- Seals and evens the joint between a plastic housing and the cap bonded on top of it. An antenna lead passes through the middle.
- Datum: the cap's lower outline, which is 241 long and 205 wide, with front corners of radius 50, a straight rear edge and rear corners of radius 8.
- The cap's wall is 3.8 thick.
- The housing's flat top is slightly larger in plan, but its edge is rounded by 6 mm.
- The joint is 2 mm high.
- Lead hole in the housing: 60 across, 57 behind the cap's front edge.
- Load: only the cap's own weight and wiping by hand.
- Cleaning spray, daylight.
- 200 a year.

Two formed plastic shells never meet flat, so the joint wants something soft that adhesive holds on both faces. EPDM takes daylight and cleaning spray. The joint is 2 mm high, so the ring is cut from 2 mm sheet.

Its outer edge lies 0.5 mm inside the cap's outline, a little more at the rear corners, and doesn't bulge into view. The width is the real choice. A strip as narrow as the cap's 3.8 mm wall would lie mostly over the housing's rounded edge and touch little of its flat top. At about 14 mm it reaches well past the 6 mm rounding onto the flat top, which gives a sound bond below. The cap's rim rests on its outer part.

The front corners follow the cap with a radius of 50, and the rear ones are rounded by 8 like the cap's. Rounded by only 4, the rubber would stand about 0.5 mm out past the cap there. The open middle leaves the antenna lead free.

The model, in CadQuery:

```python
"""Turret gasket; the turret is the housing. x runs to the rear from 215 behind the cap's front edge, y = 0 is the middle, and z = 0 is the housing's flat top, 2 below the cap's lower outline."""

import math
import cadquery as cq

HOOD_ROWS = [(-975, 489, 489, 489, 489, 488, 486, 478, 470), (-957, 534, 534, 534, 533, 531, 526, 512, 500),
             (-927, 609, 608, 606, 603, 598, 588, 566, 548), (-903, 669, 668, 664, 659, 652, 640, 608, 580),
             (-876, 735, 733, 724, 708, 699, 686, 644, 612), (-850, 777, 775, 768, 745, 730, 712, 664, 630),
             (-810, 808, 806, 802, 782, 758, 732, 688, 658), (-740, 840, 838, 835, 819, 791, 761, 724, 701),
             (-660, 866, 865, 862, 849, 821, 790, 756, 736), (-560, 893, 892, 889, 877, 850, 819, 787, 768),
             (-460, 916, 915, 912, 900, 873, 842, 811, 793), (-360, 935, 934, 930, 918, 891, 860, 829, 811),
             (-260, 946, 946, 942, 930, 903, 872, 841, 823), (-130, 946, 946, 944, 934, 909, 880, 851, 834),
             (0, 946, 946, 944, 935, 912, 885, 859, 844), (120, 946, 946, 944, 936, 914, 889, 864, 850),
             (370, 946, 946, 944, 936, 914, 889, 865, 851)]
CROWN_Z = HOOD_ROWS[-1][1]
TURRET_X, TURRET_HALF, TURRET_R, TURRET_TAPER, TURRET_RAKE = (-262, 260), 128, 76, 15, 26
TURRET_Z = (CROWN_Z + 0.2, 1040)
CAP_Z = TURRET_Z[1] + 2
CAP_END_X = 26


def cos(degrees):
    return math.cos(math.radians(degrees))


def tan(degrees):
    return math.tan(math.radians(degrees))


def turret_plan(z, wall=0):
    """The turret's front corner at height z: x, y and corner radius."""
    rise = z - TURRET_Z[0]
    side, front = (rise * tan(lean) + wall / cos(lean) for lean in (TURRET_TAPER, TURRET_RAKE))
    return TURRET_X[0] + front, TURRET_HALF - side, TURRET_R - side


def pad(inset):
    x, y, r = turret_plan(CAP_Z, inset)
    return (
        cq.Workplane("XY", origin=(x, 0, 0))
        .box(CAP_END_X - inset - x, 2 * y, CAP_Z - TURRET_Z[1], centered=(False, True, False))
        .edges("|Z and <X").fillet(r)
        .edges("|Z and >X").fillet(8)  # the rear corners are rounded like the cap's
    )


gasket = pad(0.5).cut(pad(14))

result = gasket
```
